When the truck is craned onto a trailer, its two rear lifting points carry 62% of 2,000 kg between them. That is 6.1 kN straight up at each, or 8.6 kN along a sling at 45 degrees. Design the piece that takes the eye bolt.

The eye is an M24 with a 36 mm threaded shank. It stands on top of an 8 mm steel deck and passes through a 26 mm hole. Your piece sits under that deck. A vertical 15 mm steel bulkhead, also welded to the deck, has its face 25 mm from the eye's axis. A wheel turns below, so keep within 60 mm of the deck's underside.

Between lifts a short M24 bolt plugs the hole. Indoor use; 24 pieces a year.

The deck is too thin to hold an M24 thread, so the thread needs its own depth of steel below it. After 8 mm of deck, 28 mm of the eye's shank is left. A block 36 mm high engages all of it, 1.2 diameters, and stays well inside the 60 mm above the wheel. At 6.1 kN the thread sees about 6 MPa in shear, so S235 is ample and welds easily.

I saw it from 50 mm square bar. Half of 50 is the 25 mm to the bulkhead, so one flat side lies against that plate and can be welded to it as well as to the deck. An upward pull presses the block against the deck, and the bulkhead's weld keeps the thin deck from bending alone. Round bar would touch the bulkhead only along a line.

The M24 thread runs right through and is tapped after welding, so that heat cannot distort it.

CAD program (OpenSCAD, mm):

```openscad
// Lifting block. Its lower end lies on z = 0, and the deck's underside on its top, at z = 36.

$fn = 96;

LIFTING_BLOCK = [50, 50, 36];  // two sides of the square bar, and the height; it takes an M24 eye, and is plugged between lifts
eps = 0.01;

module bore(d, z0, z1) {
    translate([0, 0, z0 - eps])
        cylinder(d = d, h = z1 - z0 + 2 * eps);
}

difference() {
    translate([0, 0, LIFTING_BLOCK[2] / 2])
        cube(LIFTING_BLOCK, center = true);
    bore(24, 0, LIFTING_BLOCK[2]);
}
```
